- Spreads the pressure of eight M5 cap screws, heads Ø8.5, over the thin boss of a flexible gear cup.
- The boss is Ø32 with a Ø16 bore and 3 mm thick; behind it a bearing ring has the M5 threads, on a 24 mm circle, evenly spaced.
- A tube of Ø14.6 passes through the middle and turns with the ring. The ring goes on from the tube's rear end, over a ground bearing seat of Ø14.98.
- The ring lies inside the cup, which is Ø49 there.
- The screws are 12 long and need at least 6 mm of thread.
- Joint torque, up to 107 N m, passes from boss to bearing by friction alone.
- Runs in grease. 3,000 a year.

Friction has to carry 107 / (0.012 × 8) = 1.1 kN at each screw, which at friction 0.15 means about 7.4 kN of clamp. Heads pressing that hard directly on a 3 mm boss would load it in eight spots, so a flat steel ring goes between.

I cut it by laser from 2 mm C45, then tumble and blacken it. With 2 mm of ring and 3 mm of boss, the screws keep 7 mm of thread.

The heads cover radii from 7.75 to 16.25 mm. A bore of 15.2 and an outside of 34 mm support them fully, and the bore still clears the tube by 0.3 mm all round, and the bearing seat by 0.11 mm on the way there. The holes are 5.3 mm, which leaves 3.9 mm of steel between neighbours.

The model, in build123d:

```python
"""Clamp ring 20."""

from math import cos, hypot, radians, sin, tan
from types import SimpleNamespace
from build123d import *

class Sizes(SimpleNamespace):
    """A set of named sizes."""
    __hash__ = object.__hash__


RATIO = 100
LARGE_D = 88


def polar(radius, angle, z=0):
    return Vector(radius * cos(radians(angle)), radius * sin(radians(angle)), z)


PITCH = {2: 0.4, 2.5: 0.45, 3: 0.5, 4: 0.7, 5: 0.8, 6: 1}
FLIP = Rot(180, 0, 0)
HUB_FACE = 1
BALL_W = 4
SEAL = Sizes(w=4, web=1.1, shoulder=1, under=0.1, cone=(0.4, 1.1))  # under: its track is so much smaller, to pass through the front bearing unmarked
PRELOAD = Sizes(t=0.3, w=1.5, free=2.5, fitted=1.5, drawn=1.7, newtons=19)  # the wave spring behind the motor's floating bearing
SHAFT_RING = Sizes(t=0.5, w=1.4, groove=0.55, depth=0.4, land=1.6)  # the retaining ring behind its locating bearing
GEAR_EFFICIENCY, TORQUE_PER_AMP = 0.8, 0.065  # the motors reach 3000 rpm on 24 V
WINDING_H = 4
SPLINE_CORD = 1
SQUEEZE = 0.8
GEAR_LIP, CLAMP_T, CUP_RECESS, BOSS_TURN = 2.5, 2, 4, 30
TUBE_COLLAR = 1.5
REAR_T = 5
BRAKE_T = 10
SHIELD_T = 1
BOARD_GAP = 7
BOARD_T = 1.6
MOUNT = Sizes(inset=0.7, corner=3.2, bore=37, heads=1.7, foil=0.5, screw=25, engaged=6, scallop=5, lead_hole=7.5)  # the cup that carries the drive and cools it
OUTPUT_RING = Sizes(d=21, t=2.2, gap=1.6, sensor_r=9.5)
LINER = Sizes(wall=0.5, flange=2, proud=0.5)  # the PTFE sleeve in each cable tube, which stands out of its rear mouth


def module(**given):
    m = Sizes(**given)
    m.flange_d, m.flange_pcd, m.spigot_d = m.ring_d - 3, m.ring_d - 9, m.hub_d + 8
    m.dowel_at, m.radial_z = 180 / m.flange_n, -max(m.spigot_l / 2, 4.8)
    m.roller_front = -m.spigot_l - 1
    m.roller_rear = m.roller_front - m.roller_w
    m.inner_front, m.case_front = m.roller_front + CUP_RECESS, m.roller_front - 4
    m.cup_bottom = m.inner_front - m.inner_w
    m.hub_bore, m.pin_z = m.boss_bore + 2, (HUB_FACE - m.spigot_l) / 2
    m.bush_l = HUB_FACE - m.inner_front - TUBE_COLLAR - LINER.wall
    m.spline_rear = m.cup_bottom - m.cup_l
    m.spline_front = m.spline_rear + m.spline_w
    m.case_rear = m.spline_front - GEAR_LIP
    m.motor_front = m.case_rear - SPLINE_CORD * SQUEEZE
    m.motor_d, m.rear_pcd = m.stator_d + 8.5, m.stator_d + 4.5
    m.mount_bore = m.stator_d - 2 * MOUNT.inset
    m.stack_front = m.wall_rear - 1 - WINDING_H
    m.stack_rear = m.stack_front - m.stack
    m.cam_rear, m.ball_rear = m.spline_rear + 0.3, m.stack_front + 1 + PRELOAD.fitted
    m.ball_front = m.ball_rear + BALL_W
    m.seal_rear = m.ball_front + SEAL.web
    m.rear_front = m.stack_rear - WINDING_H - 1
    m.brake_front = m.rear_front - REAR_T
    m.brake_flats, m.shield_rear = m.brake_front - SHAFT_RING.land - 0.2, m.brake_front - BRAKE_T - SHIELD_T
    m.shaft_rear, m.board_front = m.shield_rear - 2.5, m.shield_rear - BOARD_GAP
    m.magnet_face, m.board_rear = m.board_front + OUTPUT_RING.gap, m.board_front - BOARD_T
    m.notch_r = m.lead_r - 2.5
    m.rated, m.peak = round(min(m.motor_torque * RATIO * GEAR_EFFICIENCY, m.gear_torque[0])), m.gear_torque[1]
    m.amps = round(m.motor_torque / TORQUE_PER_AMP, 1)
    return m


FRAME_60 = dict(frame=60, rotor_bore=33, stator_rim=1.8, end_d=25, tail_d=25, seal=(28, 35), ball=(30, 37), ball_name="6706", tube_d=15, tube_bore=12,
                tube_ball=(15, 21), tube_ball_name="6702", brake_d=60, brake_pcd=53, lead_r=24.5, brake_torque=1.1, brake_grams=170, ring_grams=14, waves=4, lead_d=2.1)  # leads of 1.5 mm2
LARGE = module(size=20, ring_d=LARGE_D, body_d=73, flange_front=-17, seat=-36, flange_n=12, flange_screw=25, hub_d=62, spigot_l=12, screw=4, screw_l=10, hub_pcd=40, hub_screw=(5, 16), hub_sink=0,
               roller_d=70, roller_w=12, inner_d=50, inner_w=11.8, tie_screw=35, tie_sink=6.5, spline_d=70, spline_w=7.5, spline_pcd=62, spline_n=16, teeth_d=50.8, cup_l=29, cup_room=53.5,
               boss_d=32, boss_bore=16, boss_t=3, boss_pcd=24, boss_n=8, boss_screw=(5, 12), wall_rear=-57, stator_d=64, gap_d=47, stack=16, coil_r=27, gear_torque=(64, 107), motor_torque=0.8,
               gear_grams=(130, 36, 75), motor_grams=(117, 71, 108), roller_grams=(138, 140), roller_kn=9, **FRAME_60)


def spread(count, first=0):
    return [first + 360 * k / count for k in range(count)]


def on_circle(pcd, angles, z=0, down=False):
    """Places on a bolt circle; a hole or screw there points to -z, or to +z from a face that looks down."""
    return [Pos(polar(pcd / 2, a, z)) * (FLIP if down else Location()) for a in angles]


def holes(places, d, depth, tap=0, ream=False, sink=0, flat=False, pitch=0):
    """A set of like holes. tap: the depth of thread; sink: a countersink's diameter; flat: a flat bottom."""
    return Sizes(places=list(places), d=d, depth=depth, tap=tap, ream=ream, sink=sink, flat=flat, pitch=pitch or PITCH.get(d))


def hole_bodies(sets):
    """What the drills, taps and countersinks take away."""
    bodies = []
    for h in sets:
        r, over = h.d / 2, 0.3 if h.sink else 0
        core = r - h.pitch / 2 if h.tap else r
        mouth = [(h.sink / 2 + over, over), (r, r - h.sink / 2)] if h.sink else [(r, 0)]
        thread = [(r, -h.tap), (core, -h.tap)] if h.tap else []
        tool = turned([(0, over), *mouth, *thread, (core, -h.depth), (0, -h.depth - (0 if h.flat else core * tan(radians(31))))])
        bodies += [place * tool for place in h.places]
    return bodies


def chamfered(profile):
    """Corners given as (radius, z, chamfer) become two points."""
    points = []
    for before, corner, after in zip(profile[-1:] + profile, profile, profile[1:] + profile[:1]):
        if len(corner) == 2:
            points.append(corner)
        for other in (before, after) if len(corner) == 3 else ():
            share = corner[2] / hypot(other[0] - corner[0], other[1] - corner[1])
            points.append((corner[0] + (other[0] - corner[0]) * share, corner[1] + (other[1] - corner[1]) * share))
    return [p for p, q in zip(points, points[1:] + points[:1]) if hypot(p[0] - q[0], p[1] - q[1]) > 1e-6]


def turned(profile):
    """A half section of (radius, z) points, revolved about z."""
    with BuildPart(mode=Mode.PRIVATE) as body:
        with BuildSketch(Plane.XZ):
            with BuildLine():
                Polyline(*chamfered(profile), close=True)
            make_face()
        revolve(axis=Axis.Z)
    return body.part


def sleeve(bore, outside, z0, z1):
    return [(bore / 2, z0), (outside / 2, z0), (outside / 2, z1), (bore / 2, z1)]


m = LARGE
profile = sleeve(m.tube_d + 0.2, m.boss_d + 2, -CLAMP_T, 0)
sets = [holes(on_circle(m.boss_pcd, spread(m.boss_n, BOSS_TURN)), m.boss_screw[0] + 0.3, CLAMP_T)]

with BuildPart() as piece:
    add(turned(profile))
    add(hole_bodies(sets), mode=Mode.SUBTRACT)

result = piece.part
```
